- The scrubbing surface of a pool robot's brush.
- Datum: brush axis.
- Core: a rigid cylinder, 50 mm in diameter and 97 mm long. The part must turn with it and come off for replacement.
- Pool surface: 42 mm from the axis. The brush should just rub it, and yield under about 1 N so that it does not lift the robot off its tracks.
- Hood over the brush: radius 43.5 mm.
- Speed: 157 rpm in front and 80 rpm at the rear, both ways, while the robot moves at up to 18.5 m/min.
- Tile, rough plaster and soft liner; chlorine, salt and sun.
- Four in each robot, so 120,000 a year.

The brush must reach the surface yet press on it lightly, so it has thin fins and not bristles or solid blocks. EPDM stands chlorine and sun and stays supple.

The bore is moulded at 48.9 mm and stretched over the 50 mm core. That 2 per cent of stretch holds the sleeve without glue. It also pushes the fins out by about 0.5 mm, so tips moulded at 41.9 mm radius run at 42.4. They rub 0.4 mm deep and still clear the hood by 1.1 mm.

Twelve fins taper from 1.8 mm at the root to 1 mm at the tip and stand 14.6 mm high, which lets them fold. Four slits, 1.2 mm wide, divide each fin into five flaps, so a tile joint or pebble bends one flap and the others keep wiping. The slits stop 4 mm above the root, which leaves the sleeve whole.

It is pressed round a mandrel in a mould of four segments. They draw out radially, and the soft flaps bend to let them go.

The model, in FreeCAD:

```python
"""Brush sleeve. Soft finned sleeve; each thin fin is slit into flaps. Stretched over the core, they sweep 0.4 mm deeper than the tracks stand, and fold under about 1 N."""

import FreeCAD as App
import Part
from FreeCAD import Vector

BRUSH_L = 97
CORE_D = 50
SLEEVE_STRETCH = 0.55
FINS, FLAPS, FIN_R, FIN_T, SLIT_W, SLEEVE_T = 12, 5, 41.9, 1.4, 1.2, 2.3


def polygon(*points):
    points = [Vector(*p) for p in points]
    return Part.Face(Part.makePolygon(points + points[:1]))


root = CORE_D / 2 + SLEEVE_T
axis = Vector(0, 0, 1)

fin = polygon((root - 1, -FIN_T / 2 - 0.2), (FIN_R, 0.2 - FIN_T / 2), (FIN_R, FIN_T / 2 - 0.2), (root - 1, FIN_T / 2 + 0.2)).extrude(Vector(0, 0, BRUSH_L))
fins = [fin.rotated(Vector(), axis, k * 360 / FINS) for k in range(FINS)]
sleeve = Part.makeCylinder(root, BRUSH_L).multiFuse(fins).removeSplitter()
sleeve = sleeve.cut(Part.makeCylinder(CORE_D / 2 - SLEEVE_STRETCH, BRUSH_L))

slit = Part.makeCylinder(FIN_R + 1, SLIT_W).cut(Part.makeCylinder(root + 4, SLIT_W))
# the ring's seam lies between two fins
slit = slit.rotated(Vector(), axis, 180 / FINS)
for k in range(1, FLAPS):
    sleeve = sleeve.cut(slit.translated(Vector(0, 0, k * BRUSH_L / FLAPS - SLIT_W / 2)))

result = sleeve.removeSplitter()
Part.show(result)
```
